The lower half of a toy robot's right forearm has to stop the elbow from opening past 45 degrees and take the screws that close the arm. Datum is the elbow axis, which lies in the flat seam. The upper arm is a 19 mm tube that leans back behind the axis when the arm opens. It ends in two horns, 7 to 9.5 mm either side of the middle, whose 45 degree bevels then stand 10.1 mm ahead of the axis, from 4 to 8 mm below it. Its trunnions are 9 mm thick, then 7 mm from 11.5 to 14.4 mm out, with 7 × 1.5 mm O-rings for friction. Toward the wrist, the hand's 12 mm square neck has a 16 mm flange at 37.7 to 39.5 mm, and the palm begins at 41.7 mm. The upper half has bosses at 19 and 31 mm, 4.9 mm wide, that project 1.2 mm past the seam for 2.6 × 8 mm tapping screws. Lifting the toy by the hand puts 6.4 N at 57 mm. Yearly need: 100,000.

The elbow stop decides the inside. Lifting gives 6.4 × 57 = 365 N mm, and the horns bear only 5.5 to 8 mm below the axis, so they push with about 55 N. A cross wall 1.6 mm thick stands 10.0 mm ahead of the axis, where both bevels lie flat on it at 45 degrees. Alone it would bend, so behind each horn a buttress runs 14 mm toward the wrist, with rounded roots.

Behind the axis the shell is open, 20 mm wide and 10.5 mm deep, for the tube to lean into. Half bores of 9.3 mm squeeze the O-rings by 0.35 mm.

The screw heads sink in 5.5 mm wells. Between head and boss is 1.6 mm of plastic, which leaves 6.4 mm of the screw for thread. The sockets round the bosses are 5.1 mm wide and line up the halves.

The end wall has an opening for the neck and traps the flange. White ABS is moulded with all these seats drawn by the core, except the screw wells: they open outward, so the cavity side draws them.

The model, in CadQuery:

```python
"""Forearm bottom right."""

import math
import cadquery as cq

WALL, RIB, DRAFT, RIB_DRAFT = 1.6, 1.2, 1.0, 0.6
COVE, ROOT_R = WALL / 2, WALL / 4  # inside radii: between walls, and at the roots of ribs
REACH = 40  # ribs and cutters run out to here, past every wall
PLAY = 0.1
LEAD_IN = 0.5
CLEAR_D = 2.9
BOSS_D = 5.2
WELL_D = 5.5
NEST = 1.2
SCREW_SEAT = NEST + WALL
ELBOW_RANGE = (45, 95)
RING_CORD = 1.5
RING_SQUEEZE = 0.35
POST_D = 19
TRUNNION_END = 14.4
ELBOW_RING_BORE = 7
HORN = [(1.5, -12.8), (4.3, -10), (6, -3.2)]  # below the elbow axis; its bevel is the stop of the opened arm
FOREARM_BOTTOM = [(15.5, 8, 0), (13, 7, 12), (17.5, 2, 0), (16.7, 1, 10), (9.5, 1, 17.5), (17.5, -27, 0), (16.7, -26, 9), (9, -27, 18), (14, -41.5, 0), (13, -41.3, 8), (8, -41.2, 13)]
ELBOW_CAP = ((-39, 6, 13.5, 6, 2.2), (-27, 5, 20, 11.5, 2.2), (-12, 5, 23.5, 14, 2.3), (-2, 8, 23.5, 13.5, 2.3), (5, 11, 21.5, 10, 2.2), (9.5, 13.5, 18.5, 4, 2))
SLEEVE = [(16.3, 7, 0), (14.7, 6.3, 9.4), (18.3, 2, 0), (17.5, 1, 10.4), (12.5, -0.3, 16.2), (11.9, -12, 17.9), (18.4, -25, 0), (17.6, -24.5, 10.4), (11.5, -26.5, 17.6)]
WRIST_Y, WRIST_W = -41.5, 12
ELBOW_DISC_D, ELBOW_DISC_FACE, WRIST_BOSS_D, WRIST_BOSS_FACE = 15, 19.2, 10.5, 18.6
FOREARM_SCREWS = [(0, -19), (0, -31)]


def tan(degrees):
    return math.tan(math.radians(degrees))


def polar(radius, degrees, centre=(0, 0)):
    return centre[0] + radius * math.cos(math.radians(degrees)), centre[1] + radius * math.sin(math.radians(degrees))


def both(points):
    """Half the corners completed by their mirror image."""
    return points + [(-x, y, z) for x, y, z in points]


def facets(corners, inset=0.0):
    """The faceted body round these corners. With an inset, the room inside it, which is open at the seam."""
    points = [cq.Vector(*c) for c in corners]
    planes = []
    for i, a in enumerate(points):
        for j, b in enumerate(points[:i]):
            for c in points[:j]:
                normal = (b - a).cross(c - a)
                if normal.Length < 1e-6:
                    continue
                normal = normal.normalized()
                heights = [(p - a).dot(normal) for p in points]
                if max(heights) > 1e-6:
                    if min(heights) < -1e-6:
                        continue
                    normal = normal * -1
                if all((normal - p.zDir).Length > 1e-6 for p in planes):
                    shift = 0 if not inset else 1 if normal.z < -0.9999 else -inset
                    planes.append(cq.Plane(a + normal * shift, None, normal))
    faces = []
    for plane in planes:
        ring = [plane.toWorldCoords(p) for p in ((-500, -500), (500, -500), (500, 500), (-500, 500))]
        for other in planes:
            if other is plane:
                continue
            heights = [(p - other.origin).dot(other.zDir) for p in ring]
            kept = []
            for a, b, g, h in zip(ring, ring[1:] + ring[:1], heights, heights[1:] + heights[:1]):
                if g <= 1e-7:
                    kept.append(a)
                if min(g, h) < -1e-7 and max(g, h) > 1e-7:
                    kept.append(a + (b - a) * (g / (g - h)))
            ring = kept
        if len(ring) > 2:
            faces.append(cq.Face.makeFromWires(cq.Wire.makePolygon(ring, close=True)))
    return cq.Workplane(obj=cq.Solid.makeSolid(cq.Shell.makeShell(faces)))


def prism(x0, x1, y0, y1, z0, z1, draft=DRAFT):
    """The rectangle at z0, drawn to z1 and narrowing by the draft."""
    by = (z1 - z0) * tan(draft)
    near = [(x, y, z0) for x in (x0, x1) for y in (y0, y1)]
    far = [(x, y, z1) for x in (x0 + by, x1 - by) for y in (y0 + by, y1 - by)]
    return facets(near + far)


def turned(profile, at):
    """The (radius, height) profile revolved about the upright axis there."""
    return cq.Workplane("XZ").polyline(profile).close().revolve(360, (0, 0, 0), (0, 1, 0)).translate((*at, 0))


def peg(at, d, z0, z1, draft=0.0):
    """A round of diameter d at z0, drawn to z1 and narrowing by the draft."""
    return turned([(0, z0), (d / 2, z0), (d / 2 - abs(z1 - z0) * tan(draft), z1), (0, z1)], at)


def between(rows, y):
    """The row at y, on curves that pass through the rows and never overshoot them."""
    y = min(max(y, rows[0][0]), rows[-1][0])
    k = min(sum(r[0] <= y for r in rows), len(rows) - 1) - 1

    def rate(j, i):
        return (rows[j + 1][i] - rows[j][i]) / (rows[j + 1][0] - rows[j][0])

    def slope(j, i):
        p, q = rate(max(j - 1, 0), i), rate(min(j, len(rows) - 2), i)
        return 2 * p * q / (p + q) if p * q > 0 else 0

    h = rows[k + 1][0] - rows[k][0]
    t = (y - rows[k][0]) / h
    return [(1 + 2 * t) * (1 - t) ** 2 * rows[k][i] + t * t * (3 - 2 * t) * rows[k + 1][i] + h * t * (1 - t) * ((1 - t) * slope(k, i) - t * slope(k + 1, i)) for i in range(1, 5)]


def evenly(steps, count):
    """The ends of equal parts of a run of steps, each as a step's index and the fraction of that step."""
    run = [0]
    for step in steps:
        run.append(run[-1] + step)
    spots = []
    for k in range(count + 1):
        s = run[-1] * k / count
        i = min(sum(r <= s for r in run), len(steps)) - 1
        spots.append((i, (s - run[i]) / (run[i + 1] - run[i])))
    return spots


def arch(y, x0, x1, height, fullness, base, lean):
    """One section of a smooth half body: fullness 2 is an ellipse, 4 nearly square. Its flanks leave the seam at four times the draft."""
    middle, half, rise = (x0 + x1) / 2, (x1 - x0) / 2, height - base
    tuck = min(tan(2 * DRAFT) * rise, half / 2)
    fine = []
    for k in range(201):
        t = k * math.pi / 200
        u = abs(math.sin(t)) ** (2 / fullness) if 0 < k < 200 else 0
        x = middle + (half - tuck * u) * math.copysign(abs(math.cos(t)) ** (2 / fullness), math.cos(t))
        fine.append(cq.Vector(x, y + lean * (base + rise * u), base + rise * u))
    steps = [(b - a).Length for a, b in zip(fine, fine[1:])]
    points = [fine[i] + (fine[i + 1] - fine[i]) * t for i, t in evenly(steps, 10)]
    ends = [cq.Vector(-tuck * 2, lean * way * rise, way * rise).normalized() * (sum(steps) / 10) for way in (1, -1)]
    curve = cq.Edge.makeSpline(points, tangents=ends, parameters=list(range(11)), scale=False)
    return cq.Wire.assembleEdges([curve, cq.Edge.makeLine(points[-1], points[0])])


def hump(rows, inset=0.0):
    """The smooth half body through the rows. An inset gives the room inside it, open at the seam."""
    y0, y1 = rows[0][0] + inset, rows[-1][0] - inset
    ball = [(inset * math.sin(k * math.pi / 12), inset * math.cos(k * math.pi / 12)) for k in range(-6, 7)]

    def row(y):
        near = [(between(rows, y + dy), dz) for dy, dz in ball]
        return y, max(r[0] + d for r, d in near), min(r[1] - d for r, d in near), min(r[2] - d for r, d in near), between(rows, y)[3]

    fine = [row(y0 + (y1 - y0) * k / 120) for k in range(121)]
    steps = [math.hypot(b[0] - a[0], max(abs(v - u) for u, v in zip(a[1:4], b[1:4]))) for a, b in zip(fine, fine[1:])]
    even = [row(fine[i][0] + (fine[i + 1][0] - fine[i][0]) * t) for i, t in evenly(steps, 2 * len(rows))]
    base = -1.0 if inset > 0 else 0.0
    body = cq.Solid.makeLoft([arch(*r, base, tan(DRAFT) * (y0 + y1 - 2 * r[0]) / (y1 - y0)) for r in even])
    seam, *others = sorted(body.Faces(), key=lambda f: f.Center().z)
    flat = cq.Face.makeFromWires(seam.outerWire())
    return cq.Workplane(obj=cq.Solid.makeSolid(cq.Shell.makeShell([flat, *others])))


def about(level, by=0.2):
    return level - by, level + by


def inside_corners(body, x, y, z, turn=(50, 120), longer=0.0):
    """The edges within these limits (x to either side) where two faces meet in a hollow, turning by so many degrees."""
    solid = body.solids().val()
    faces = solid.Faces()

    def hollow(edge):
        points = edge.positions([k / 4 for k in range(5)])
        within = all(low <= v <= high for p in points for v, (low, high) in zip((abs(p.x), p.y, p.z), (x, y, z)))
        if not within or edge.Length() <= longer:
            return False
        sides = [f for f in faces if any(edge.isSame(e) for e in f.Edges())]
        if len(sides) != 2:
            return False
        a, b = [f.normalAt(points[2]).normalized() for f in sides]
        return turn[0] < math.degrees(a.getAngle(b)) < turn[1] and solid.isInside(points[2] + (a - b) * 0.01)

    return body.edges().filter(hollow)


def well(at):
    """Cutter: the socket of the nest, the screw's hole, and the well in which its head sinks."""
    profile = [(0, -1), (BOSS_D / 2 - 0.05, -1), (BOSS_D / 2 - 0.05, NEST), (CLEAR_D / 2, NEST), (CLEAR_D / 2, SCREW_SEAT), (WELL_D / 2, SCREW_SEAT), (WELL_D / 2 + REACH * tan(RIB_DRAFT), REACH), (0, REACH)]
    return turned(profile, at)


def eased_mouth(r, start, end):
    """It widens a half bore toward the seam, so that the closing shells squeeze the O-ring and don't shave it."""
    depth, flare = r * 0.4, tan(20)
    low, high = r + LEAD_IN + flare, r + LEAD_IN - depth * flare - 0.1
    return cq.Workplane("YZ", origin=(start, 0, 0)).polyline([(-low, -1), (low, -1), (high, depth), (-high, depth)]).close().extrude(end - start)


def forearm_form(inset=0.0):
    return facets(both(FOREARM_BOTTOM), inset).union(hump(ELBOW_CAP, inset))


# the skin, with the discs at the elbow and the wrist
disc = (
    cq.Workplane("XY")
    .polyline([(-15, 0), (-15, ELBOW_DISC_D / 2), (0.7 - ELBOW_DISC_FACE, ELBOW_DISC_D / 2), (0.2 - ELBOW_DISC_FACE, ELBOW_DISC_D / 2 - 0.5), (-ELBOW_DISC_FACE, 0)])
    .close()
    .revolve(180, (0, 0, 0), (1, 0, 0))
)
skin = (
    forearm_form()
    .union(facets(both([c for c in SLEEVE if c[2] < 12] + [(10.5, y, 16.5) for y in (0, -25)])))
    .union(disc)
    .union(peg(FOREARM_SCREWS[1], WRIST_BOSS_D, 13.5, WRIST_BOSS_FACE, 3))
)

# the room inside, in which bosses and ribs are left standing
inner = POST_D / 2 + 0.6
reach = polar(HORN[0][0], ELBOW_RANGE[0] - 90, polar(-HORN[0][1], ELBOW_RANGE[0]))[0] - PLAY
room = forearm_form(WALL)
for at in FOREARM_SCREWS:
    room = room.cut(peg(at, WELL_D + 2 * RIB, 0, REACH, -RIB_DRAFT))
trunnion_block = prism(inner, TRUNNION_END + 0.1, -7, 10, 0, REACH, -RIB_DRAFT)
room = room.cut(trunnion_block).cut(trunnion_block.mirror("YZ"))
# the post's horns meet this wall when the elbow is opened; a buttress stands behind each
buttress_x = POST_D / 2 - 1.2
buttress = prism(buttress_x - RIB / 2, buttress_x + RIB / 2, -reach - 15, -reach - 1, 5.7, REACH, -RIB_DRAFT)
room = room.cut(prism(-inner, inner, -reach - WALL, -reach, 5.5, REACH, -RIB_DRAFT)).cut(buttress).cut(buttress.mirror("YZ"))
half = skin.cut(room)

# the fork in which the post swings, and the hole of the wrist
fork = POST_D / 2 + 0.3 + 0.2
half = half.cut(prism(-fork, fork, 0, 20, -1.5, 10.5))
half = half.cut(prism(-WRIST_W / 2 - 0.25, WRIST_W / 2 + 0.25, WRIST_Y - 2, WRIST_Y + 3, -1, WRIST_W / 2 + PLAY))

# the sockets of the trunnions and their O-rings
bore, end = ELBOW_RING_BORE / 2 + RING_CORD - RING_SQUEEZE, ELBOW_RING_BORE / 2 + 0.15
socket = (
    cq.Workplane("XY")
    .polyline([(8, 0), (8, bore), (13.45, bore), (13.5, end), (TRUNNION_END + 0.4, end), (TRUNNION_END + 0.4, 0)])
    .close()
    .revolve(360, (0, 0, 0), (1, 0, 0))
    .union(eased_mouth(bore, 8.1, 13.4))
)
half = half.cut(socket).cut(socket.mirror("YZ"))

for at in FOREARM_SCREWS:
    half = half.cut(well(at))

# round the bosses that stand on a thin wall, and behind the wrist
half = (
    inside_corners(half, x=(0, 5), y=(-36, -14), z=(12.3, 16.5), longer=10)
    .add(inside_corners(half, x=(0, 13), y=(-40.5, -39), z=(0, 13)))
    .fillet(COVE)
)
# between the buttresses, before their wall, and outside them
half = (
    inside_corners(half, x=(0, 8), y=(-26, -reach - 1), z=(5, 16.6), longer=10)
    .add(inside_corners(half, x=(0, 11), y=about(-reach, 0.7), z=(14, 16.6)))
    .fillet(COVE)
)
half = inside_corners(half, x=about(9, 0.5), y=(-26, -reach - 1), z=(5, 16.6), turn=(50, 140), longer=2).fillet(ROOT_R)

result = half.mirror("XY").mirror("YZ")
```
